Four thin vanes hold a small mirror in the middle of a telescope tube, and each is pulled taut from outside by one of these. With 3,000 telescopes a year that makes 12,000.

Take the tube's outer surface as zero, positive outward. The steel shell is 0.8 mm thick, curved to 119 mm radius, with a 7.5 mm hole. The vane ends in an M4 x 0.7 stud that has to be put in from inside, so its tip stops at -1.5 mm. The stud's thread starts at -10.2 mm, next to an 8 mm shoulder at -11.5 mm. Leave at least 2 mm for tightening. The pull reaches 100 N. Fingers do the adjusting, without a tool. A neighbouring screw head begins 8 mm from the hole's centre, so nothing outside may be wider than 16 mm. No stray light or dew should enter through the hole.

The stud never reaches the outside, so the nut has to go in to meet it. I turn it from aluminium bar with a 7 mm sleeve that passes through the 7.5 mm hole and reaches 9 mm inward. The M4 thread runs inside the sleeve and engages 7.5 mm of the stud at the start. From the sleeve's end to the stud's shoulder there are 2.5 mm left for tightening.

The head is 15 mm across, as wide as the neighbouring screw sensibly allows, and 11 mm high for finger and thumb. Its flat underside bears on the round shell in front of the hole and behind it, and stands up to 0.24 mm clear at the sides, where a little dew can still creep in. The bore is blind and ends 4 mm up in the head, so the outer end is closed to light and water.

At 100 N the sleeve's wall, 7 mm outside and 4 mm inside, carries 100 / 25.9 = 4 MPa. Aluminium is ample, and it turns quickly.

CAD program (CadQuery, mm):

```python
"""Spider nut."""

import cadquery as cq


def lathed(*outline):
    """A round body from corners: (diameter, z)."""
    return (
        cq.Workplane("XZ")
        .polyline([(d / 2, z) for d, z in outline])
        .close()
        .revolve(360, (0, 0, 0), (0, 1, 0))
    )


result = lathed((4, -9), (7, -9), (7, 0), (15, 0), (15, 10.5), (14, 11), (0, 11), (0, 4), (3.3, 3), (3.3, 1), (4, 1))
```
